If the bellows in a chemical damper cracks, liquid gathers in a sump inside the PTFE base, and the pump must stop as soon as that liquid joins two of these contacts, set 20 mm apart between centres. Each enters from a flat spot 15 mm across; measured inward from it, the hole is 9 mm wide for 5 mm, with its mouth widened to 10.5 mm over the first 2 mm, then tapped M8, and the sump crosses it from about 15 to 18 mm. A 6x2 O-ring has to hold the sump's air, at up to 100 °C and, when cold, 7 bar, while outside, in acid fumes, the controller's wire is clamped by an M3 screw within 18 mm of the spot; 800 a year.

The part has to conduct, hold a thread and survive fumes, and a leak only until the pump stops. One piece turned from 316 stainless bar does all of this.

Its M8 end reaches 17 mm in, so nearly 2 mm of it stands in the sump. Air pushes it outward with 0.7 MPa x 64 mm² = 45 N, which about 10 mm of thread in the PTFE carries.

The O-ring sits on a 6 mm neck in the 9 mm bore, which squeezes its 2 mm cord to 1.5 mm, or 25%. In front of it a collar 8.8 mm across and 2 mm long sits in the widened mouth. Without the collar, pressure could push the ring out to where the bore no longer squeezes it. The neck also gives the thread a place to run out.

The 14 mm head leaves 6 mm to its neighbour. Two flats, 10 mm apart, take a spanner while the M3 terminal is tightened, so that this torque doesn't reach the soft PTFE thread.

The model, in CadQuery:

```python
"""Leak electrode."""

import cadquery as cq

CORNER = 1
PROBE_SEAL = (6, 2)
GROOVE = {3: (4, 2.3), 2: (2.7, 1.5)}
PROBE_D = 8
PROBE_L = 17
PROBE_COLLAR = 8.8
PROBE_HEAD, PROBE_HEAD_L, PROBE_AF, PROBE_FLAT = 14, 9, 10, 5
LEAD_L = 2
M3, M3_CORE, TERMINAL_THREAD, TERMINAL_DEPTH = 3, 2.5, 5.5, 7
PROBE_SHANK = LEAD_L + GROOVE[PROBE_SEAL[1]][0]

flats = cq.Workplane("XY").box(PROBE_HEAD + 1, PROBE_AF, PROBE_HEAD_L, centered=(True, True, False))
head = (
    cq.Workplane("XY")
    .circle(PROBE_HEAD / 2)
    .extrude(PROBE_HEAD_L)
    .intersect(flats)
    .union(cq.Workplane("XY").circle(PROBE_HEAD / 2).extrude(PROBE_HEAD_L - PROBE_FLAT))
)

electrode = (
    head
    # keeps the O-ring out of the lead-in under pressure
    .faces("<Z").workplane(origin=(0, 0, 0)).circle(PROBE_COLLAR / 2).extrude(LEAD_L)
    # the ring's groove, and the thread's relief
    .faces("<Z").workplane(origin=(0, 0, 0)).circle(PROBE_SEAL[0] / 2).extrude(PROBE_SHANK - LEAD_L)
    # M8, tightened to 0.8 N m and held by its flats while it is wired
    .faces("<Z").workplane(origin=(0, 0, 0)).circle(PROBE_D / 2).extrude(PROBE_L - PROBE_SHANK)
    .faces("<Z").edges().chamfer(CORNER)
    # M3 terminal
    .faces(">Z").workplane(origin=(0, 0, 0)).hole(M3, TERMINAL_THREAD)
    .faces(">Z").workplane(origin=(0, 0, 0)).hole(M3_CORE, TERMINAL_DEPTH)
)

result = electrode
```
